Design the cover of a floor robot's lift-out dust box. The user carries the full box (1.2 N) by this cover, and opens it over a bin without tools.

Datum: the box's rim, z up.
- Box: x = ±64, y = -27.5 to 93, corners R8 in front and R30 behind, walls 1.3 mm.
- Each side of the box has a lug at y = 32. It is 12 mm long, stands out to x = ±65.3, and its underside is at z = -3.3.
- A filter stands across the box from y = 43.5 to 45.8. On each side wall it slides between two ribs, which take up y = 42 to 47.3, stand in to x = ±60.5 and reach up to z = -0.5. Its cloth edge rises 0.2 mm above the rim, and must seal against the cover.
- The robot's lid presses down at z = 1.3, at (±40, -10) and (±40, 65).
- Beside the box there is room out to x = ±75 and down to z = -6.1.
- Inside, an inlet reaches up to z = -17.5.

The robot sells 200,000 a year.

The lid's ribs set the plate's top, so it is 1.3 mm thick and flat on the rim. A lip 2.5 mm deep enters the box and stops at the filter. There, two ribs 2.8 mm apart straddle the frame, and the plate squeezes the edge of the cloth.

Hooks on short arms would be strained too far in the 6 mm of height beside the box. Each clip is instead a bridge along the side, free over 42 mm and about 1.1 mm thick. Its barb hooks 0.62 mm under the lug. The tab and the roundings beside it stiffen the middle 17 mm, and those of the window 0.5 mm at each end, which leaves 12 mm to bend on each side, so opening strains the roots by up to 3 × 0.62 × 1.1 / 12², about 1.4%. ABS stands about 1.5% when it is bent often, but only at rounded roots. At square corners the bridge could crack, so the window's corners are rounded to R0.5, and so are those where the tab's sides meet the bridge, which are strained as much. In a window of 40 mm these roundings would leave only 11 mm to bend, and raise the strain to 1.7%. A ramp on the barb and a tab of 16 × 4 mm let a thumb free it.

For lifting, two wells of 18 × 24 mm, 12 mm deep, leave a 16 mm ridge between finger and thumb, well above the inlet.

The cover is injection moulded. The window that frees each bridge also lets the mould reach its barb, so there are no slides.

The model, in build123d:

```python
"""Box cover. Each clip is a bridge over 42 mm that bends on both sides of its tab (up to 1.4% strain). A thumb under its tab frees it with about 6 N; it carries the full box, which weighs 1.2 N."""

import math
from build123d import *

THIN = 1.3
DRAFT = 0.6
BOX_HALF = 64
BOX_FRONT = -27.5
BOX_REAR = 93
BOX_CORNERS = (8, 30)
BOX_TOP = 59.5
CLIP_Y, CLIP_SPAN, CLIP_ROOT, CLIP_T, CLIP_TAB = 32, 42, 4, 1.2, (16, 4)
CLIP_ROUND = 0.5  # at the bridge's roots and beside its tab, where it is strained most
CLIP_BARB_L, CLIP_Z, CLIP_LUG, CLIP_BARB, CLIP_RAMP = 8, 56.2, 1.3, 0.6, 55
GRIP_X, GRIP_Y, GRIP_WELL, GRIP_DEEP = 17, 24, (18, 24), 12  # two finger wells in the cover
FILTER_Y = 44
FILTER_T = 1.8
CLOTH_T = 0.5
CUT = Mode.SUBTRACT


def lean(height, angle=DRAFT):
    return height * math.tan(math.radians(angle))


def figure(points, plane=Plane.XY):
    """A closed outline through (u, v) or (u, v, corner radius)."""
    with BuildSketch(plane) as sketch:
        with BuildLine():
            Polyline([p[:2] for p in points], close=True)
        make_face()
        for u, v, r in (p for p in points if len(p) > 2):
            fillet(sketch.vertices().sort_by_distance((u, v, 0))[0], r)
    return sketch.sketch


def oblong(at, length, width, corner=0, turn=0):
    with BuildSketch() as sketch:
        with Locations(at[:2]):
            RectangleRounded(length, width, corner, turn) if corner else Rectangle(length, width, turn)
    return sketch.sketch


def drafted(outlines, z0, z1, angle=DRAFT, mode=Mode.ADD):
    """Extrudes one flat outline, or a list of them, from z0, where they are widest, up or down to z1."""
    solids = []
    for outline in outlines if isinstance(outlines, list) else [outlines]:
        prism = Solid.extrude(Pos(0, 0, z0) * outline.face(), (0, 0, z1 - z0))
        sides = [f for f in prism.faces() if abs(f.normal_at().Z) < 0.5]
        solids.append(prism.draft(sides, Plane((0, 0, z0), z_dir=(0, 0, z1 - z0)), angle) if angle else prism)
    if mode != Mode.PRIVATE:
        add(solids, mode=mode)
    return solids[0]


def along(points, y0, y1, mode=Mode.ADD):
    """An (x, z) outline, extruded from y0 to y1."""
    return extrude(figure(points, Plane.XZ.offset(-y0)), y1 - y0, dir=(0, 1, 0), mode=mode)


def box_outline(grow=0):
    x, front, rear = BOX_HALF + grow, BOX_FRONT - grow, BOX_REAR + grow
    small, large = (r + grow for r in BOX_CORNERS)
    return figure([(-x, front, small), (x, front, small), (x, rear, large), (-x, rear, large)])


def filter_rows():
    """Where the ribs stand that make a groove all round the filter."""
    return [FILTER_Y + (FILTER_T - CLOTH_T) / 2 + s * (FILTER_T + CLOTH_T + 1.7) / 2 for s in (-1, 1)]


def clip_windows():
    """The slot that frees each clip of the box cover, through which the mould reaches its barb."""
    arm = BOX_HALF + CLIP_LUG + 0.2
    return [drafted(oblong((s * (arm + 0.15 - 0.8), CLIP_Y), 1.6, CLIP_SPAN, CLIP_ROUND), THIN, CLIP_Z - BOX_TOP - 0.7, DRAFT, Mode.PRIVATE) for s in (-1, 1)]


arm, catch, ends = BOX_HALF + CLIP_LUG + 0.2, CLIP_Z - BOX_TOP - 0.05, (CLIP_Y - CLIP_SPAN / 2 - CLIP_ROOT, CLIP_Y + CLIP_SPAN / 2 + CLIP_ROOT)
tip, ramp = arm - 0.25 - CLIP_BARB, lambda x: catch - (arm - 0.25 - x) / lean(1, CLIP_RAMP)
low, wells = ramp(tip) - 1.8, [(s * GRIP_X, GRIP_Y) for s in (-1, 1)]
with BuildPart() as cover:
    drafted(box_outline(-THIN - 0.15), 0, -2.5, 3)  # lip that enters the box
    drafted(box_outline(-THIN - 1.35), -2.5, 0, 1, CUT)
    drafted(oblong((0, FILTER_Y + FILTER_T / 2), 2 * BOX_HALF, 8), -2.5, 0, 0, CUT)
    drafted(box_outline(), 0, THIN, 0)
    drafted([oblong((0, y), 2 * (BOX_HALF - 4), 1.2) for y in filter_rows()], 0, -1.5, 3)
    # two wells, by which finger and thumb lift the box
    drafted([oblong(at, *(size + 2 * THIN for size in GRIP_WELL), 6 + THIN) for at in wells], 0, -GRIP_DEEP, 1)
    drafted([oblong(at, *GRIP_WELL, 6) for at in wells], THIN, THIN - GRIP_DEEP, 1, CUT)
    with BuildPart(mode=Mode.PRIVATE) as clip:
        along([(BOX_HALF - 1, 0), (arm, 0), (arm + 0.06, low), (arm + CLIP_T - 0.06, low), (arm + CLIP_T, 0), (arm + CLIP_T, THIN), (BOX_HALF - 1, THIN)], *ends)
        # the tab has a foot inside the bridge, so that the corners between them are rounded
        outer, half = arm + CLIP_T, CLIP_TAB[0] / 2
        side = [(outer - 0.5, half + 1), (outer, half + 1), (outer, half, CLIP_ROUND), (outer + CLIP_TAB[1], half, 1)]
        drafted(figure([(x, CLIP_Y - y, *r) for x, y, *r in side] + [(x, CLIP_Y + y, *r) for x, y, *r in side[::-1]]), 0, THIN, 0)
        add(clip_windows()[1], mode=CUT)
        along([(arm + 0.5, ramp(arm + 0.5)), (tip, ramp(tip)), (tip, ramp(tip) - 0.4), (arm + 0.06, low), (arm + 0.5, low)], CLIP_Y - CLIP_BARB_L / 2, CLIP_Y + CLIP_BARB_L / 2)
    add([clip.part, clip.part.mirror(Plane.YZ)])

result = cover.part
```
